A sewer robot's hull sits high above its wheels. This case holds three gears that bring the drive down, and it carries the hull. 240 a year; low mass matters.

Datum: the upper axle's axis on the hull's side face; y outward, z down the case as negative.

- Gears: two of 92 mm tip diameter at z = 0 and -128, and an idler of 44 mm on a 10 mm pin at z = -64. The large ones lie from y = 8 to 20.
- The hull has a 38 mm boss round the axle and M5 threads at (±22, ±18). A swing arm has a 40 mm boss at z = -128, with an O-ring that seals in the case's bore. A cross block has M5 threads at (±16, -64).
- A cover seats at y = 23. Its spigot, 5 mm deep, carries a cord that seals sideways in a bore 5 mm larger in radius than the gears. M4 cover screws: (±44, -44) and (±44, -84), each with a 6 x 1.5 mm O-ring round it, let into the case at y = 18.

Loads: about 500 N down, 1,100 N sideways at a cover screw, 16 N m at the axle. Grease inside, sewage outside.

The gears' centres and both bosses must agree, so I mill all seats from the gear side in one holding, out of 6061 plate. Aluminium has about a third of steel's density, and four of these hang on each machine. Black anodising meets the sewage.

The outline is a slot shape, 108 mm wide. The gear room is 96 mm, 2 mm clear of the teeth, with a 6 mm wall. At the mouth it widens to 102 mm for the cover's cord and leaves a 3 mm rim with a small lead-in chamfer. Between the large gears the room narrows to the idler, and the solid metal there takes the M4 threads.

The floor is 6 mm thick. It centres on the 38 and 40 mm bosses, and holds the pressed idler pin and countersunk M5 screws, whose heads stay clear of the gears. Two cord grooves in the back ring the axle with its four screws, and the block's pair, so water can't follow the threads.

The model, in FreeCAD:

```python
"""Drop case. Here y counts from the hull's middle plane: the hull's side face, y = 0 in the brief, lies at y = 35."""

import math
import FreeCAD as App
import Part
from FreeCAD import Vector

CH = -0.5                      # lead-in chamfer
TIGHT = 0.02
CORD = 1.5
GROOVE_W = 2
GROOVE_H = 1.2
PITCH = {4: 0.7, 5: 0.8}
CLEARANCE = {4: 4.5, 5: 5.5}
Y = Vector(0, 1, 0)
BOTH = (-1, 1)
NARROW = 35
AXLE_BOSS = (38, 41.5)
MODULE = 2
BIG = 44
SMALL = 20
DROP = MODULE * (BIG + SMALL)
CASE_D = 108
CASE_BACK = 41
CASE_RIM = 58
CASE_FACE = 64
CASE_BORE = 102
CASE_LEDGE = 53
SCREW_RING = 7.5
BOSS_D = 40
IDLER_PIN = 10
AXLE_RING = 67.5


def outline(*curves):
    return Part.Face(Part.Wire([curve.toShape() for curve in curves]))


def belt(a, d, b):
    """Two like circles and their tangents, at (x, z) in the plane y = 0."""
    a, b = Vector(a[0], 0, a[1]), Vector(b[0], 0, b[1])
    along = (b - a).normalize() * (d / 2)
    side = along.cross(Y)
    return outline(Part.Arc(b + side, b + along, b - side), Part.LineSegment(b - side, a - side),
                   Part.Arc(a - side, a - along, a + side), Part.LineSegment(a + side, b + side))


def pad(sketch, start, end):
    return sketch.translated(Y * start).extrude(Y * (end - start))


def holes(points, profile):
    """Holes of one profile of (diameter, depth), sunk along -y."""
    tools = []
    for at in points:
        parts = []
        for (d, depth), (next_d, next_depth) in zip(profile, profile[1:]):
            height = next_depth - depth
            if height < 1e-6:
                continue
            base = Vector(*at) - Y * depth
            if abs(d - next_d) < 1e-6:
                parts.append(Part.makeCylinder(d / 2, height, base, -Y))
            else:
                parts.append(Part.makeCone(d / 2, next_d / 2, height, base, -Y))
        tools.append(parts[0].multiFuse(parts[1:]) if len(parts) > 1 else parts[0])
    return tools


def point(d, depth):
    """The end of a hole that a 140 degree drill leaves."""
    return [(d, depth), (0, depth + d / 2 * math.tan(math.radians(20)))]


def drill(points, d, depth):
    return holes(points, [(d, 0), (d, depth)])


def tap(points, d, depth):
    pitch = PITCH[d]
    core = round(d - pitch, 1)
    return holes(points, [(d, 0), (d, depth), (core, depth), *point(core, depth + 2 * pitch)])


def seat(points, d, depth, through=False):
    """A bored seat with its lead-in."""
    return holes(points, [(d - 2 * CH, 0), (d, -CH)] + ([(d, depth + CH), (d - 2 * CH, depth)] if through else [(d, depth)]))


def clear(points, d, grip):
    """Clearance holes for countersunk screws."""
    wide, head = CLEARANCE[d], 2.24 * d
    return holes(points, [(head, 0), (wide, (head - wide) / 2), (wide, grip)])


def case_plan(d=CASE_D):
    return belt((0, 0), d, (0, -DROP))


def gear_room(big, waist=48):
    """Two large circles, joined by a smaller one halfway."""
    r, w, mid = big / 2, waist / 2, -DROP / 2
    # where the circles meet, from the middle of the waist
    z = (mid ** 2 + w ** 2 - r ** 2) / DROP
    x = math.sqrt(w ** 2 - z ** 2)
    a, b = Vector(x, 0, mid + z), Vector(-x, 0, mid + z)
    c, d = Vector(-x, 0, mid - z), Vector(x, 0, mid - z)
    return outline(Part.Arc(a, Vector(0, 0, r), b), Part.Arc(b, Vector(-w, 0, mid), c),
                   Part.Arc(c, Vector(0, 0, -DROP - r), d), Part.Arc(d, Vector(w, 0, mid), a))


def back_seal_path(d=16):
    """Round the screws of the case block."""
    (x0, _, z), (x1, _, _) = CASE_BLOCK_SCREWS
    return belt((x0, z), d, (x1, z))


# M5x12 and M5x16 countersunk, M4x20 for the cover
CASE_SCREWS = [(x * 22, CASE_BACK, z * 18) for x in BOTH for z in BOTH]
CASE_BLOCK_SCREWS = [(x * 16, CASE_BACK, -DROP / 2) for x in BOTH]
CASE_COVER_SCREWS = [(x * 44, CASE_LEDGE, z * 20 - DROP / 2) for x in BOTH for z in BOTH]
COVER_TAP_DEPTH = math.ceil(2 * (20 - (CASE_FACE - CASE_LEDGE) + 1.5 * PITCH[4])) / 2

case = pad(case_plan(), NARROW, CASE_RIM)
case = case.cut(pad(case_plan(CASE_BORE), CASE_LEDGE, CASE_RIM))

# chamfer round the mouth of the bore
rim = [f for f in case.Faces if abs(f.CenterOfMass.y - CASE_RIM) < 1e-3][0]
mouth = [w for w in rim.Wires if not w.isSame(rim.OuterWire)][0]
case = case.makeChamfer(0.8, mouth.Edges)

case = case.cut(pad(gear_room(96), CASE_BACK, CASE_LEDGE))

# round the axle and the four screws
axle_groove = Part.makeCylinder(AXLE_RING / 2 + GROOVE_W / 2, GROOVE_H, Vector(0, NARROW, 0), Y).cut(
    Part.makeCylinder(AXLE_RING / 2 - GROOVE_W / 2, GROOVE_H, Vector(0, NARROW, 0), Y))
case = case.cut(axle_groove)
back_groove = pad(back_seal_path(16 + GROOVE_W), NARROW, NARROW + GROOVE_H).cut(
    pad(back_seal_path(16 - GROOVE_W), NARROW, NARROW + GROOVE_H))
case = case.cut(back_groove)

case = case.cut(seat([(0, CASE_BACK, 0)], AXLE_BOSS[0], CASE_BACK - NARROW, through=True))
case = case.cut(seat([(0, CASE_BACK, -DROP)], BOSS_D, CASE_BACK - NARROW, through=True))
case = case.cut(seat([(0, CASE_BACK, -DROP / 2)], IDLER_PIN - TIGHT, CASE_BACK - NARROW))
case = case.cut(clear(CASE_SCREWS, 5, CASE_BACK - NARROW))
case = case.cut(clear(CASE_BLOCK_SCREWS, 5, CASE_BACK - NARROW))
case = case.cut(tap(CASE_COVER_SCREWS, 4, COVER_TAP_DEPTH))
case = case.cut(drill(CASE_COVER_SCREWS, SCREW_RING + CORD, GROOVE_H))

result = case
Part.show(result)
```
